On top of a panel-washing robot, a bought rotary union takes the supply hose. It needs a support on the lid.

- Datum: the lid's top face, under the union's axis.
- The lid has four M5 threads at x = ±54, y = ±20 mm.
- The union stands on the support with a 30 mm hexagon. Its G1/2 thread, 20.96 mm in diameter, passes through and is clamped from below by a tee.
- The tee's side ports lie 48 mm below the union's seat. Tubes leave them toward the front and the rear.
- The rear coupling, 16 mm in diameter, must pass at least 10 mm above a hatch that stands 20 mm above the lid.
- The hose pulls with 50 N from any side, 74 mm above the seat.
- Outdoors, always wet; 200 a year.

The height follows from the coupling: 20 for the hatch, 10 of clearance, 8 for half the coupling and 48 to the seat make 86 mm. I take 89.

A hat section bent from one 3 mm blank suits this. It is open at front and rear for the tubes, needs no tool of its own, and its feet land on the four threads. It is 90 mm wide over the legs.

For the top, a sideways pull is the worst. The couple of 50 N × 74 mm splits over the two sides of the 21.5 mm hole: 1,850 N mm on 37 mm³ is 50 MPa, about a quarter of the sheet's yield. For the feet, a pull to the front or rear is worse: 50 × 163 / 40 = 204 N lifts one pair of screws, which is little for M5.

The section tapers from 66 mm at the feet, which leaves 13 mm beyond the screws, to 46 mm at the top, where only the hexagon has to sit.

The model, in CadQuery:

```python
"""Swivel bridge."""

import cadquery as cq

CLEAR = {3: 3.4, 4: 4.5, 5: 5.5, 6: 6.6, 8: 9}
BRIDGE_W = 90
BRIDGE_H = 89
BRIDGE_T = 3
BRIDGE_FOOT = 16
BRIDGE_LS = (46, 66)
BRIDGE_HOLES = (108, 40)

half, toe = BRIDGE_W / 2, BRIDGE_W / 2 + BRIDGE_FOOT
line = [(toe, BRIDGE_T), (half, BRIDGE_T), (half, BRIDGE_H), (-half, BRIDGE_H), (-half, BRIDGE_T), (-toe, BRIDGE_T)]
inner = half - BRIDGE_T
back = [(toe, 0), (inner, 0), (inner, BRIDGE_H - BRIDGE_T), (-inner, BRIDGE_H - BRIDGE_T), (-inner, 0), (-toe, 0)]
taper = [(BRIDGE_LS[1] / 2, 0), (BRIDGE_LS[1] / 2, 4 * BRIDGE_T), (BRIDGE_LS[0] / 2, BRIDGE_H - 4 * BRIDGE_T), (BRIDGE_LS[0] / 2, BRIDGE_H)]


def at_bend(edge):
    return abs(edge.Center().x) < toe - 1


def on_outside(edge):
    return not 1 < edge.Center().z < BRIDGE_H - 1


# Bent sheet; each inside radius is one thickness
bridge = cq.Workplane("XZ").polyline(line + back[::-1]).close().extrude(BRIDGE_LS[1], both=True)
bridge = bridge.edges("|Y").filter(lambda e: at_bend(e) and not on_outside(e)).fillet(BRIDGE_T)
bridge = bridge.edges("|Y").filter(lambda e: at_bend(e) and on_outside(e)).fillet(2 * BRIDGE_T)

side = (
    cq.Workplane("YZ")
    .polyline(taper + [(-y, z) for y, z in taper[::-1]])
    .close()
    .extrude(BRIDGE_W, both=True)
)

result = (
    bridge.intersect(side)
    .edges("|Z and (<X or >X)")
    .fillet(4)
    .faces(">Z")
    .workplane(origin=(0, 0, BRIDGE_H))
    .hole(21.5, 4)
    .copyWorkplane(cq.Workplane("XY"))
    .rarray(*BRIDGE_HOLES, 2, 2)
    .circle(CLEAR[5] / 2)
    .cutBlind(4)
)
```
